Users fasten a centrifuge rotor to its spindle with this small hand knob, at up to 3 N m. It sits above a larger knob, 56 mm across, whose top face is zero; fingers must be able to turn either one.

Disc springs, 16 mm outside and 8.2 mm inside, lie between the two and stand 4.3 mm high when free. They push back with about 1.5 kN. A 7.94 mm steel stem comes up through them to 19.3 mm. It is cross-drilled at 11.3 mm for a 4 × 16 mm spring pin, which has to hold both pull and torque and mustn't stick out.

When the lid is taken off it is laid upside down on the bench and rests on this knob. There's 57 mm of height to the limit. Ethanol, spills and steam at 121 °C; 600 a year.

The shape is a narrow neck under a wider head. The neck is 17 mm across: it covers the 16 mm springs and just hides the 16 mm pin. It holds the head 15 mm above the springs, so fingers reach the larger knob below. A 4 mm radius joins neck and head.

The head is 37 mm across and 9 mm high, knurled on its rim. For 3 N m the fingers pull with 3 / 0.0185 = 162 N in all. Its top is flat, so the upturned lid can stand on it.

An 8 mm socket, 16 mm deep, takes the stem's last 15 mm, and one cross hole through the neck takes the pin. The knob is turned from 17-4PH bar, which bears the springs' hard edges and the pin's load, and then passivated. Total height is 24 mm, well inside the room.

CAD program (CadQuery, mm):

```python
"""Tie-down knob. Heights count from the lid's face on the rotor's rim, so the larger knob's top face is at z = 33."""

import math
import cadquery as cq

LID_TOP = 18
LEAD_IN = 0.3
KNOB_H = 11
WASHER_T = 4
DISC_T = 0.9
DISC_H = 1.25
GRIP_D, GRIP_H, GRIP_HEAD_H, GRIP_NECK_D, GRIP_BLEND, GRIP_EDGE = 37, 24, 9, 17, 4, 1
GRIP_BORE, GRIP_SOCKET = 8, 16
KNOB_PIN_D = 4
KNOB_PIN_UP = 7


def tan(angle):
    return math.tan(math.radians(angle))


KNOB_SEAT = LID_TOP + WASHER_T
KNOB_TOP = KNOB_SEAT + KNOB_H
GRIP_SEAT = KNOB_TOP + 2 * (DISC_H + DISC_T)
GRIP_TOP = GRIP_SEAT + GRIP_H
GRIP_HEAD = GRIP_TOP - GRIP_HEAD_H
KNOB_PIN_Z = GRIP_SEAT + KNOB_PIN_UP

# The top is flat, for the lid to lie on. The head's rim is knurled on the lathe and drawn plain
knob = (
    cq.Workplane("XZ")
    .moveTo(GRIP_BORE / 2, GRIP_SEAT)
    .lineTo(GRIP_NECK_D / 2 - LEAD_IN, GRIP_SEAT)
    .lineTo(GRIP_NECK_D / 2, GRIP_SEAT + LEAD_IN)
    .lineTo(GRIP_NECK_D / 2, GRIP_HEAD - GRIP_BLEND)
    .tangentArcPoint((GRIP_NECK_D / 2 + GRIP_BLEND, GRIP_HEAD), relative=False)
    .lineTo(GRIP_D / 2 - GRIP_EDGE, GRIP_HEAD)
    .lineTo(GRIP_D / 2, GRIP_HEAD + GRIP_EDGE)
    .lineTo(GRIP_D / 2, GRIP_TOP - GRIP_EDGE)
    .lineTo(GRIP_D / 2 - GRIP_EDGE, GRIP_TOP)
    .lineTo(0, GRIP_TOP)
    .lineTo(0, GRIP_SEAT + GRIP_SOCKET + GRIP_BORE / 2 * tan(20))
    .lineTo(GRIP_BORE / 2, GRIP_SEAT + GRIP_SOCKET)
    .close()
    .revolve(360, (0, 0, 0), (0, 1, 0))
)

pin_hole = (
    cq.Workplane("YZ", origin=(0, 0, KNOB_PIN_Z))
    .circle(KNOB_PIN_D / 2)
    .extrude(GRIP_D, both=True)
)

result = knob.cut(pin_hole)
```
